A mobile robot's hub motor has a fixed shaft that lies across a suspension arm. A clamp above presses the shaft down; this part backs the arm from below.

- The arm's web is 3 mm steel. Between its side bends the underside is flat for 47 mm across the arm, and it runs 30 mm ahead of the shaft's axis.
- Four M6 screws come up from below, through this part and the web, into the clamp. They stand 16 mm ahead of and behind the shaft's axis, and 11 mm to each side of the arm's middle.
- Each is tightened to 3 N m, about 2.5 kN. The clamp doesn't touch the web, so all 10 kN pass through the shaft's flat, a strip 7.7 mm wide along the axis.
- Wet floors and cleaning agents splash it.
- 300 a year.

The screws pull up at 16 mm either side of a shaft that pushes down in the middle, so the backing is a short beam. Its moment is 10,000/4 × (32 - 3.9) = 70,000 N mm. I count on the thin web for none of it.

A plate 44 mm wide and 8 mm thick has a section modulus of 44 × 8²/6 = 469 mm³, so it carries the whole moment at 150 MPa, within the 235 MPa of plain S235. At 6 mm it would reach 266 MPa and yield.

The 44 mm width fits between the arm's bends with 1.5 mm to spare each side. The length of 50 leaves 9 mm from each hole's centre to the end. Flat bar of 50 × 8 already has the right section, so the plate is sawn off at 44 mm and drilled in a jig with four 6.6 mm clearance holes. Zinc plating keeps off the splashes.

CAD program (CadQuery, mm):

```python
"""Clamp plate."""

import cadquery as cq

SIDES = (-1, 1)  # right, left
CLAMP_L = 50
CLAMP_W = 44
CLAMP_PLATE_T = 8
CLAMP_HOLES = [(sx * 16, sy * 11) for sx in SIDES for sy in SIDES]
CLEAR = {3: 3.4, 4: 4.5, 5: 5.5, 6: 6.6, 8: 9}  # ISO 273, medium


def make_clamp_plate():
    """Backs the arm's web under the shaft."""
    return (
        cq.Workplane("XY")
        .rect(CLAMP_L, CLAMP_W)
        .extrude(CLAMP_PLATE_T)
        .pushPoints(CLAMP_HOLES)
        .circle(CLEAR[6] / 2)
        .cutThruAll()
    )


result = make_clamp_plate()
```
